A toy locomotive tows wagons by a swinging drawbar at its tail. Dimensions in mm from the axis of its pivot pin.
1. Pivot: upright steel pin, 3 across.
2. Slot in the tail: 5.4 high, with a round end of radius 6.2 about the pin. It opens 10 behind the pin, and its sides are to stop the bar at 26 degrees each way.
3. Wagon hook: drops over an upright peg 8 across, 23 behind the pin, and needs a head 11 across, 11 above the bar, to keep it on.
4. Loads: a child pulls the peg backward with 90 N, or presses it down with 90 N.
5. Used indoors; 100 a year.

Pressing the peg down is the hard case. The bar bends over the slot's edge, 13 mm from the peg: 90 × 13 = 1,170 N mm. At 12 × 5 mm the section modulus is 50 mm³, so the stress is 23 MPa. I print the bar flat and solid in PLA, and that stress runs along the layers.

The peg then stands across the layers. A pull on its head bends it with about 13 MPa above the foot, where a 1.2 mm cone spreads the load into the bar. The underside of the head slopes, which lets it print without support.

Five millimetres of thickness leaves 0.4 mm of play in the slot. The eye is 3.4 mm, free on the pin, with 4.3 mm of material on each side. Both ends are round, so the bar turns in the slot's end.

The part in OpenSCAD (millimetres):

```openscad
// Coupling. The drawbar, its eye on the origin.

$fn = 96;
eps = 0.01;

LEAD_IN = 0.4;
BAR_W = 12;
BAR_T = 5;
PIVOT_Y = 132;
PIVOT_EYE = 3.4;
PEG_Y = 155;
PEG_D = 8;
PEG_HEAD = 11;
PEG_H = 11;

reach = PEG_Y - PIVOT_Y;

// A hole with a chamfered mouth, down from the origin.
module bore(d, depth, lead_in = LEAD_IN) {
    translate([0, 0, -depth - eps])
        cylinder(d = d, h = depth + 2 * eps);
    translate([0, 0, -lead_in])
        cylinder(r1 = d / 2, r2 = d / 2 + lead_in + eps, h = lead_in + eps);
}

module bar() {
    difference() {
        linear_extrude(BAR_T)
            hull()
                for (y = [0, reach])
                    translate([0, y]) circle(d = BAR_W);
        translate([0, 0, BAR_T])
            bore(PIVOT_EYE, BAR_T);
    }
}

// The headed peg, its foot sunk into the bar.
module peg() {
    r = PEG_D / 2;
    head = PEG_HEAD / 2;
    top = BAR_T + PEG_H;
    rotate_extrude()
        polygon([
            [0, BAR_T - 1],
            [r + 1.2, BAR_T - 1],
            [r + 1.2, BAR_T],
            [r, BAR_T + 1.2],
            [r, top - 4.6],
            [head, top - 3],
            [head, top - 1.6],
            [head - 1.6, top],
            [0, top]
        ]);
}

union() {
    bar();
    translate([0, reach, 0]) peg();
}
```
